- Turns the swing of a pedal shaft into the straight stroke of a shift fork.
- Datum: the pedal shaft's axis.
- Shaft 12 mm with two flats 8.5 mm apart. A clip below and the end of the flats above leave 4.3 mm along the axis.
- The fork's peg is 6 mm across. It moves on a straight line 22.5 mm from the axis, 6.03 mm to either side, while the shaft swings 15° each way. The peg overlaps the lowest 3.5 mm of the 4.3 mm space.
- Opposite the peg, a lid lies 16.5 mm from the axis. The piece enters through an opening there, 33 mm wide.
- Torque up to 15 N m when the rider stamps; the peg slides and rubs at every shift.
- Gear oil, up to 90 °C. 50,000 a year.

The peg runs straight while the plate swings, so its distance from the axis grows from 22.5 to 22.5/cos 15° = 23.3 mm. An open slot takes up the difference. It is 6.2 mm wide for the 6 mm peg and runs from 18.5 to 25.3 mm, so the peg neither reaches its bottom in neutral nor leaves its flanks at full swing.

A flat 4 mm plate fills the 4.3 mm space with a little play. Hole, slot and outline are blanked in one stroke, which keeps the slot true to the flats. The hole is 0.1 mm larger than the shaft, so the plate slides on by hand.

At 15 N m the peg presses with 15,000/23.3 = 640 N on one 4.5 mm wide prong. That and the rubbing call for a hard skin on a tough core: 16MnCr5, case hardened 0.4 mm deep. Round the shaft the plate is 25 mm wide, which passes the opening.

The part in OpenSCAD (millimetres):

```openscad
// Selector plate. Its slot drives the fork's peg.

$fn = 96;

REACH = 22.5;
PEG_D = 6;
LEVER_T = 4;
LEVER_R = 12.5;
FLATS = 8.5;
SELECTOR_D = 12;

r = LEVER_R;
slot = PEG_D / 2 + 0.1;
prong = 7.6;
end = -REACH - 2.8;

// Corners of the right half [x, y, radius]
right = [
    [r, r, r - 0.1], [r, -3, 10], [prong, -16, 10],
    [prong, end, 2], [slot, end, 1], [slot, 4 - REACH, slot - 0.1]
];
left = [for (i = [len(right) - 1 : -1 : 0]) [-right[i].x, right[i].y, right[i].z]];

function xy(c) = [c.x, c.y];
function unit(v) = v / norm(v);

// Arc of radius c.z that rounds corner c between its neighbours
function fillet(before, c, after) =
    let (
        u = unit(xy(before) - xy(c)),
        v = unit(xy(after) - xy(c)),
        half = acos(u * v) / 2,
        centre = xy(c) + unit(u + v) * c.z / sin(half),
        start = xy(c) + u * c.z / tan(half) - centre,
        a = atan2(start.y, start.x),
        sweep = sign(cross(v, u)) * (180 - 2 * half),
        steps = ceil($fn * abs(sweep) / 360)
    )
    [for (i = [0 : steps])
        centre + c.z * [cos(a + sweep * i / steps), sin(a + sweep * i / steps)]];

module rounded_polygon(corners) {
    n = len(corners);
    polygon([
        for (i = [0 : n - 1])
            each fillet(corners[(i + n - 1) % n], corners[i], corners[(i + 1) % n])
    ]);
}

module double_d(d, flats) {
    intersection() {
        circle(d = d);
        square([flats, d + 1], center = true);
    }
}

linear_extrude(LEVER_T)
    difference() {
        rounded_polygon(concat(right, left));
        double_d(SELECTOR_D + 0.1, FLATS + 0.1);
    }
```
